- Takes cold vapour from an evaporator back to a compressor that shakes on rubber mounts and may shift about 2 mm.
- Datum: floor of the compressor's suction socket, which opens upward, bore 10.1, 10 deep. x right, y toward the weather, z up.
- Evaporator stub: 8.7 outside, 8 long, root at (-4, -99.6, 14.3), pointing to +x.
- A sensor well, 20 long, is brazed beside the line next to that stub.
- A wall stands at y -58 to -59. The line crosses it in a slot from x 25 to 55, z 4 to 34.
- The case's side is at x 54.7 and its floor at z -239. A vessel 50 across hangs below the socket.
- Insulation 6 thick goes over the exposed run.
- Proof pressure 40 bar.

A short, direct pipe would be stiff and would carry every shake into the brazed joints. So the line first rises, turns over and drops 200 mm, then comes up again and passes through the wall's slot. This long U bends easily when the compressor moves.

It is copper tube, 10 x 0.6 mm. The 8.8 mm bore slips over the 8.7 mm stub, so no fitting is needed, and the outside fits the compressor's socket. At 40 bar the wall carries 4 x 9.4 / (2 x 0.6) = 31 MPa.

All six bends are square and have one radius, 20 mm, so a single bending tool makes the whole line. Two pairs of bends follow each other directly, which keeps the U only 40 mm wide. The last run is straight for 24 mm, 8 of them over the stub, enough for the sensor well. The rising leg is nearly 10 mm clear of the case's side, so 6 mm of insulation still fits.

The part in OpenSCAD (millimetres):

```openscad
// Suction line.

$fn = 96;

BOTTOM = 35;  // the case's underside
T_HEAVY = 1.2;
FLOOR_Z = BOTTOM + T_HEAVY;
TUBE_PITCH = 25;
ROW_PITCH = TUBE_PITCH * sin(60);
PACK = 50;
PACKS = 7;
COIL_X = -191;
COIL_LENGTH = PACK * PACKS;
EVAPORATOR_Y = -54;  // at its foot, from which it leans
EVAPORATOR_Z = 133;
EVAPORATOR_TUBES = 7;
EVAPORATOR_LEAN = 6;
BELL_START = 5;
COMPRESSOR_X = 90;
COMPRESSOR_Y = 40;
MOUNT_SEAT = 14;
ACCUMULATOR_OUT = 78;
ACCUMULATOR_Z = 95;
ACCUMULATOR_H = 120;
STUB = 20;
SOCKET = 10;
SUCTION = 10;
SUCTION_WALL = 0.6;
SUCTION_R = 20;
SUCTION_X = COMPRESSOR_X + ACCUMULATOR_OUT + 2 * SUCTION_R;
SUCTION_LOOP = [130, 330];

// The evaporator's last tube, in the section of the coil and then in the room
LAST_TUBE = [ROW_PITCH / 2, (EVAPORATOR_TUBES - 1 + 0.25) * TUBE_PITCH];
EVAPORATOR_OUT = [
    COIL_X + COIL_LENGTH + BELL_START,
    EVAPORATOR_Y + LAST_TUBE[0] * cos(EVAPORATOR_LEAN) - LAST_TUBE[1] * sin(EVAPORATOR_LEAN),
    EVAPORATOR_Z + LAST_TUBE[0] * sin(EVAPORATOR_LEAN) + LAST_TUBE[1] * cos(EVAPORATOR_LEAN)
];

SUCTION_PORT = [
    COMPRESSOR_X + ACCUMULATOR_OUT,
    COMPRESSOR_Y,
    FLOOR_Z + MOUNT_SEAT + ACCUMULATOR_Z + ACCUMULATOR_H + STUB - SOCKET
];
SUCTION_Y = COMPRESSOR_Y - 2 * SUCTION_R;
SUCTION_WAY = [
    SUCTION_PORT,
    [SUCTION_PORT[0], COMPRESSOR_Y, SUCTION_LOOP[1]],
    [SUCTION_PORT[0], SUCTION_Y, SUCTION_LOOP[1]],
    [SUCTION_PORT[0], SUCTION_Y, SUCTION_LOOP[0]],
    [SUCTION_X, SUCTION_Y, SUCTION_LOOP[0]],
    [SUCTION_X, SUCTION_Y, EVAPORATOR_OUT[2]],
    [SUCTION_X, EVAPORATOR_OUT[1], EVAPORATOR_OUT[2]],
    EVAPORATOR_OUT
];

// A vector across the tube, carried t degrees round the bend from before to after
function turned(side, before, after, t) =
    let (n = cross(before, after))
    (side * n) * n + (side * after) * (after * cos(t) - before * sin(t));

// The vector across the tube on its i-th straight
function side_at(ways, i) =
    i == 0 ? [1, 0, 0] : turned(side_at(ways, i - 1), ways[i - 1], ways[i], 90);

// A section's centre and its two axes
function station(centre, way, side) = [centre, side, cross(way, side)];

function ring(s, r) =
    [for (k = [0 : $fn - 1]) s[0] + r * (cos(360 * k / $fn) * s[1] + sin(360 * k / $fn) * s[2])];

// A tube along points, with square corners rounded to radius
module tube(points, d, wall, radius) {
    last = len(points) - 1;
    steps = $fn / 4;
    ways = [for (i = [0 : last - 1]) (points[i + 1] - points[i]) / norm(points[i + 1] - points[i])];

    bends = [
        for (i = [1 : last - 1])
            let (
                before = ways[i - 1],
                after = ways[i],
                side = side_at(ways, i - 1),
                centre = points[i] + (after - before) * radius,
                // bends that meet share a section
                first = i > 1 && norm(points[i] - points[i - 1]) < 2 * radius + 0.01 ? 1 : 0
            )
            for (k = [first : steps])
                let (t = 90 * k / steps)
                station(centre + radius * (before * sin(t) - after * cos(t)),
                        before * cos(t) + after * sin(t),
                        turned(side, before, after, t))
    ];
    stations = concat(
        [station(points[0], ways[0], side_at(ways, 0))],
        bends,
        [station(points[last], ways[last - 1], side_at(ways, last - 1))]
    );

    // out along the outer skin, back along the bore
    count = len(stations);
    rings = concat(
        [for (s = stations) ring(s, d / 2)],
        [for (j = [1 : count]) ring(stations[count - j], d / 2 - wall)]
    );
    polyhedron(
        points = [for (r = rings) for (p = r) p],
        faces = [
            for (j = [0 : 2 * count - 1])
                for (k = [0 : $fn - 1])
                    let (
                        here = j * $fn,
                        next = ((j + 1) % (2 * count)) * $fn,
                        k1 = (k + 1) % $fn
                    )
                    each [
                        [here + k, next + k, next + k1],
                        [here + k, next + k1, here + k1]
                    ]
        ],
        convexity = 10
    );
}

tube([for (p = SUCTION_WAY) p - SUCTION_PORT], SUCTION, SUCTION_WALL, SUCTION_R);
```
